Fifteen cables and hoses rise through the centre of a palletizing robot's turret, inside a thin plastic tube of 214 mm bore. Below the tube they hang in a loop that twists by half a turn either way, so something must hold them still at the top. Measured from the tube's axis, six power cables (five of 16 mm, one of 12 mm) stand in a straight row 70 mm to one side, and six signal cables of 9 mm in a parallel row 70 mm to the other. Three 10 mm lines pass at −24, 0 and +24 mm between them. All arrive with their plugs fitted, so none can be threaded through a hole. A ledge stands 6 mm into the bore, with 50 mm of free tube above it. It is dry but dusty there. We need 30 a year.

The plugs rule out closed holes, so each row opens into a 1 mm slit that runs to the rim, and the cables are laid in from the side. Five slits serve all fifteen holes. The power cables sit 18 mm apart, which leaves 2 mm of rubber between 16 mm holes; the signal cables sit 14 mm apart.

EPDM is soft enough to open by hand and to grip the sheaths. The shape is the same all through, so it is cut from 20 mm sheet and needs no mould, which 30 a year would hardly repay. The ledge carries it against the cables' pull.

The outside is 216 mm, only 1 mm a side over the bore, because the tube is thin and a harder squeeze would spread it. That squeeze narrows the slits but does not close all five, so this piece holds cables and is no seal.

The model, in CadQuery:

```python
"""Riser grommet."""

import cadquery as cq

DUCT_Z = 180
BOX_BOTTOM = 20
BOX_TOP = 500
BOX_Z = (BOX_BOTTOM + BOX_TOP) / 2
GUIDE_D = 220
GUIDE_WALL = 3
POWER_D = 16
WRIST_POWER_D = 12
SIGNAL_D = 9
MEDIA_D = 10
POWER_ROW = [(18 * (k - 2.5), WRIST_POWER_D if k == 4 else POWER_D) for k in range(6)]
SIGNAL_ROW = [(14 * (k - 2.5), SIGNAL_D) for k in range(6)]
MEDIA_Y = (24, 0, -24)
GROMMET_T = 20
GROMMET_GRIP = 2
SLIT = 1
SOCKETS = [(-70, DUCT_Z - BOX_Z), (70, DUCT_Z - BOX_Z)]
HARNESS_ROWS = {SOCKETS[0][0]: POWER_ROW, SOCKETS[1][0]: SIGNAL_ROW, **{-y: [(0, MEDIA_D)] for y in MEDIA_Y}}
opening = GUIDE_D - 2 * GUIDE_WALL
rows = HARNESS_ROWS
grip = GROMMET_GRIP / 2

part = cq.Workplane("XY").circle(opening / 2 + grip).extrude(GROMMET_T)

for x, row in rows.items():
    for y, d in row:
        part = part.cut(cq.Workplane("XY").moveTo(x, y).circle(d / 2).extrude(GROMMET_T))
    # one slit per row, from its lowest hole out through the rim
    y = row[0][0]
    part = part.cut(
        cq.Workplane("XY").moveTo(x, y).rect(SLIT, GUIDE_D, centered=(True, False)).extrude(GROMMET_T)
    )

result = part
```
